A cast hood closes the motor bay of a robot's turret, and its joint must keep out oil mist, dust and splashes. Design the seal between them, 200 a year.

Take the vertical swivel axis as origin, x forward. The hood's rim is bounded by an arc of radius 172 behind, and by straight edges at x = 37.5, y = −88 and y = 124. The front corners have radii of 25 (at −y) and 12. The hood's wall is 4 mm thick. The flat seat below is open inside radius 162, x = 26, y = −80 and y = 114.

Four M5 screws pull the hood down, at (−138, −73), (−85, 110), (−58, −76) and (6, 110). Each stands in an 18 mm boss. The hood's height allows for 0.8 mm of squeezed seal.

NBR stands up to oil, and a flat outline at 200 a year can be laser cut from sheet without a die. I take 1 mm sheet, which is squeezed by a fifth to the 0.8 mm allowed.

The band follows the rim 0.3 mm inside its edge. The 3.7 mm of it under the wall swells outward by about 0.5 mm as it is squeezed, so a thin line of rubber stands some 0.2 mm out of the joint, which does the seal no harm. The band is 7.7 mm wide: it covers the hood's 4 mm wall and leaves a margin for a gasket laid a little off its place.

The screws stand 12 to 15 mm in from the edge, beyond the band. So each gets a 17 mm ear with a 5.5 mm hole, which fits on its boss. The ears' holes, laid over the tapped ones, also show where the limp ring belongs. The screws go in only once the hood is down, so until then a few dabs of grease hold the ring on its seat. The longest way along the rim between neighbouring screws is about 320 mm, and the seal there relies on the stiffness of the cast rim.

The model, in build123d:

```python
"""Hood gasket."""

from build123d import *

UP, DOWN, FORE, AFT, FAR, NEAR = (Vector(v) for v in ((0, 0, 1), (0, 0, -1), (1, 0, 0), (-1, 0, 0), (0, 1, 0), (0, -1, 0)))
CLEAR = {2: 2.4, 2.5: 2.9, 3: 3.4, 4: 4.5, 5: 5.5, 6: 6.6, 8: 9, 10: 11, 12: 13.5}
J2_FACE = -90
CAP_FACE = 124
BAY_R = 172
BAY_FRONT = 40
BAY_CORNER = 25
HOOD_GAP = 2
HOOD_SCREWS = [(-138, -73), (-85, 110), (-58, -76), (6, 110)]
HOOD_FRONT = BAY_FRONT - HOOD_GAP - 0.5
GASKET = 1


def outline(*points):
    """A face through points: (x, y), (x, y, corner radius), or [(x, y) on an arc, (x, y) at its end]."""
    ends = [p[1] if isinstance(p, list) else p[:2] for p in points]
    with BuildSketch() as sketch:
        with BuildLine():
            for start, point, end in zip(ends[-1:] + ends, points, ends):
                ThreePointArc(start, point[0], end) if isinstance(point, list) else Line(start, end)
        make_face()
        for point in points:
            if len(point) == 3:
                fillet(sketch.vertices().sort_by_distance(point[:2])[0], point[2])
    face = sketch.face()
    return face if face.normal_at().Z > 0 else -face


def disc(r, centre=(0, 0)):
    return Face(Wire.make_circle(r)).translate(centre)


def turned(profile, at=(0, 0, 0), way=UP):
    """A solid of revolution from points (radius, height along way)."""
    return Plane(at, z_dir=way) * Solid.revolve(Plane.XZ * outline(*profile), 360, Axis.Z)


def cut(*solids):
    add(list(solids), mode=Mode.SUBTRACT)


def drill(*patterns):
    """Cuts hole patterns. A blind tapped hole is drilled two pitches deeper than its thread."""
    tools = []
    for holes in patterns:
        r, rise = holes.d / 2, 0.5
        profile = [(0, -rise), (r, -rise), (r, holes.depth), (0, holes.depth)]
        if holes.kind == "tap":
            profile[3:] = [(holes.core / 2, holes.depth), (holes.core / 2, holes.depth + 2 * holes.lead), (0, holes.depth + 2 * holes.lead)]
        tool = turned(profile)
        tools += [Plane(p, z_dir=holes.way) * tool for p in holes.at]
    cut(*tools)


def hood_plan(inset):
    """Its near front corner follows the bay's milled corner."""
    rear, front, near, far = -BAY_R - 9, HOOD_FRONT - inset, J2_FACE + HOOD_GAP + inset, CAP_FACE - inset
    return outline((rear, near), (front, near, BAY_CORNER - inset), (front, far, 12 - inset), (rear, far))


def holed(face, d, points):
    return face.cut(*[disc(d / 2, p) for p in points])


def plate(face, thickness, *patterns):
    with BuildPart() as part:
        extrude(face, thickness, dir=UP)
        if patterns:
            drill(*patterns)
    return part.part


def rim_gasket(outer, inner, d, places):
    """A band under a cast cover's rim, with an ear round each screw."""
    return holed(outer, CLEAR[d], places).cut(max(holed(inner, 3 * d + 2, places).faces(), key=lambda face: face.area))


def hood_gasket_blank():
    return rim_gasket(*((disc(BAY_R - inset) & hood_plan(inset)).face() for inset in (0.3, 8)), 5, HOOD_SCREWS)


result = plate(hood_gasket_blank(), GASKET)
```
